A finger's push rod turns a sensor through this small arm, which lies flat on a hub. Measurements start at the hub's axis.

- Hub: flat top, 11.2 mm across, with an open ring-shaped hollow, 8.4 mm across, that should be covered. Two dogs stand up 2 mm. Each is 1.6 mm wide and reaches from 1.35 to 2.45 mm on either side of the axis, in line with the arm.
- A 2.5 mm screw with a 5.5 mm head goes down the axis.
- Rod: its ball hangs with its centre 3.2 mm under the arm, 9.8 mm from the axis. An M2 × 12 bolt passes the arm, the 5.4 mm ball piece and a 2.8 mm lock nut. The ball's foot is 4.6 mm across.
- Load: 27 N·mm about the axis, about 5 N along the rod.
- Other arms swing close by, so it should be no bigger than it must.
- 15,000 a year, used indoors.

I cut this arm from 3 mm acrylic sheet by laser. The bolt sets the upper limit: 12 − 5.4 − 2.8 leaves 3.8 mm. The dogs set the lower one, since at 2 mm high they must stay below the screw's head.

The outline is drawn tight round two circles. The one at the hub has a radius of 5 mm, which covers the hollow and stays inside the hub's edge. The one at the ball has 2.7 mm, just enough to seat the 4.6 mm foot, and leaves 1.55 mm of acrylic round the 2.3 mm hole.

A slot of 5.2 × 1.9 mm crosses the 2.8 mm centre hole and takes both dogs with 0.15 mm on each side. The dogs carry the torque, and the screw only has to hold the arm down. The weakest section is at the ball's hole. The rod pulls 4.7 mm below the arm's middle, so 5 N give 24 N·mm and about 5 MPa there.

The part in build123d (millimetres):

```python
"""Crank."""

from math import acos, atan2, cos, degrees, dist, radians, sin
from build123d import *

SHEET = 3  # extruded acrylic, ordered within 5%
M2_CLEAR = 2.3
M25_CLEAR = 2.8
CRANK, CRANK_R, CRANK_TIP_R = 9.8, 5, 2.7
KEY_W = 1.6
KEY_TO = 2.45
KEY_PLAY = 0.3


def polar(r, angle, about=(0, 0)):
    return about[0] + r * cos(radians(angle)), about[1] + r * sin(radians(angle))


def heading(a, b):
    return degrees(atan2(b[1] - a[1], b[0] - a[0]))


def tangent_side(a, b):
    """Direction in which the outer tangent from circle a to circle b (x, y, radius) faces, going anticlockwise."""
    return heading(a, b) - degrees(acos((a[2] - b[2]) / dist(a[:2], b[:2])))


def belt(circles):
    """A face drawn tight round circles (x, y, radius), listed anticlockwise."""
    sides = [tangent_side(c, circles[(k + 1) % len(circles)]) for k, c in enumerate(circles)]
    with BuildSketch() as face:
        with BuildLine():
            for k, c in enumerate(circles):
                after, sweep = circles[(k + 1) % len(circles)], (sides[k] - sides[k - 1]) % 360
                CenterArc(c[:2], c[2], sides[k - 1], sweep)
                Line(polar(c[2], sides[k], c), polar(after[2], sides[k], after))
        make_face()
    return face.sketch


with BuildPart() as crank:
    with BuildSketch():
        add(belt([(0, 0, CRANK_R), (CRANK, 0, CRANK_TIP_R)]))
        Circle(M25_CLEAR / 2, mode=Mode.SUBTRACT)
        Rectangle(2 * KEY_TO + KEY_PLAY, KEY_W + KEY_PLAY, mode=Mode.SUBTRACT)
        with Locations((CRANK, 0)):
            Circle(M2_CLEAR / 2, mode=Mode.SUBTRACT)
    extrude(amount=SHEET)

result = crank.part
```
